The front legs of a conveyor stand can be shifted along a slotted cross member. Each leg's sleeve sits on top of the member; this part lies inside and anchors the sleeve's two screws.

- The slot is 10 mm wide between lips 3 mm thick. Inside, the member is 24 mm wide, and other screws come up to 18 mm below the lips.
- The sleeve's M8 screws are 54 mm apart on the slot's centre line and reach 14 mm below the lips.
- Together they pull up with 3.4 kN.
- With the screws loosened, it must slide along with the sleeve. It goes in from the member's end, already hanging on the screws.
- In the outermost setting the sleeve's middle is 39 mm from the cap that closes the member. The cap's two tongues, 20.4 mm apart, reach in beside this part.
- Indoors, with some oil about.
- 600 a year.

Two screws have to pull on thin lips, so the part should press on as much lip as it can. I make it one bar for both screws: 20 x 8 mm S355 flat, sawn to 76 mm, drilled, tapped and zinc plated.

Half its length is 38 mm, which leaves 1 mm to the end cap in the outermost setting. With the pull at the lips' edges, their roots see 3,400 / 2 × 7 / (76 × 3² / 6) = 104 MPa. Two separate nuts 20 mm long would load only 40 mm of lip, and the same sum gives 198 MPa.

The 20 mm width passes between the cap's tongues with 0.2 mm each side and bears on 5 mm of each lip.

At 8 mm thick the bar gives each M8 thread 8 / 1.25 = 6.4 turns, and the screws come 6 mm through. A single bar also keeps both threads at the sleeve's 54 mm pitch while it is slid in.

The model, in CadQuery:

```python
"""Nut bar."""

import cadquery as cq

M8 = 8
NUT_BAR_W, NUT_BAR_L, NUT_BAR_T = 20, 76, 8
LUG_PITCH = 54

bar = (
    cq.Workplane("XY")
    .rect(NUT_BAR_W, NUT_BAR_L)
    .extrude(-NUT_BAR_T)
    .pushPoints([(0, s * LUG_PITCH / 2) for s in (1, -1)])
    .circle(M8 / 2)
    .cutThruAll()
)

result = bar
```
